Three PEEK links open the jaws of a wafer clamp, and each has a pivot at both ends. This is the pivot pin, the same in all six places, so 1,800 a year.

At each pivot the link, 3 mm thick, sits in a fork 8 mm wide with a 3.2 mm gap. Holes in link and fork are all 3.00 mm. The link swings by up to 22° each time the jaws open or close, at least once a wafer. It runs dry, as we want no grease there.

Opening a jaw puts about 6 N through the link. If a jaw jams, the drive can force up to 340 N through one link. The pin lies level on a spindle that turns at 360°/s, so it must be held both ways, and it must come out again when a link is changed. Clean air, 30 to 65% humidity.

A dry plastic bearing lasts longest on a hard, smooth pin. I turn it from 440C, harden it to 58 HRC and grind the shank; being stainless, it needs no oil against rust. The shank is 2.96 mm, which gives 0.04 mm of play in the 3 mm holes. In normal use the link's bore sees 6 / (3 x 2.96) = 0.7 MPa.

A jam is no danger to the pin. Two shear planes of 6.9 mm² carry 340 N at 25 MPa.

A head 5 mm across and 1 mm thick stops it on one side of the fork. On the other, a groove 2.3 mm across takes a spring clip, which comes off with a small tool. The groove starts 8.1 mm from the head, so the clip clears the 8 mm fork by 0.1 mm and does not pinch it. It also lies outside the fork, where the pin carries no shear. The shank is 10 mm long, which leaves 1.25 mm beyond the groove to back up the clip.

The part in FreeCAD (millimetres):

```python
"""Link pin."""

import FreeCAD as App
import Part
from FreeCAD import Vector

E_CLIP = (2.3, 6, 0.6)
PLAY = 0.04
EDGE = 0.3
CLEVIS_W = 8
PIN_D, LINK_PIN_L, LINK_PIN_HEAD, CLIP_GROOVE = 3, 10, (5, 1), (CLEVIS_W + 0.1, E_CLIP[2] + 0.05)  # the groove's place and width
LINK_PIN_D = PIN_D - PLAY

(head, head_h), (groove, width), shank = LINK_PIN_HEAD, CLIP_GROOVE, LINK_PIN_D / 2

part = Part.makeCylinder(head / 2, head_h).multiFuse([
    Part.makeCylinder(shank, LINK_PIN_L - EDGE, Vector(0, 0, EDGE - LINK_PIN_L)),
    Part.makeCone(shank - EDGE, shank, EDGE, Vector(0, 0, -LINK_PIN_L)),
]).removeSplitter()

base = Vector(0, 0, -groove - width)
ring = Part.makeCylinder(head, width, base).cut(Part.makeCylinder(E_CLIP[0] / 2, width, base))
part = part.cut(ring)

result = part
Part.show(result)
```
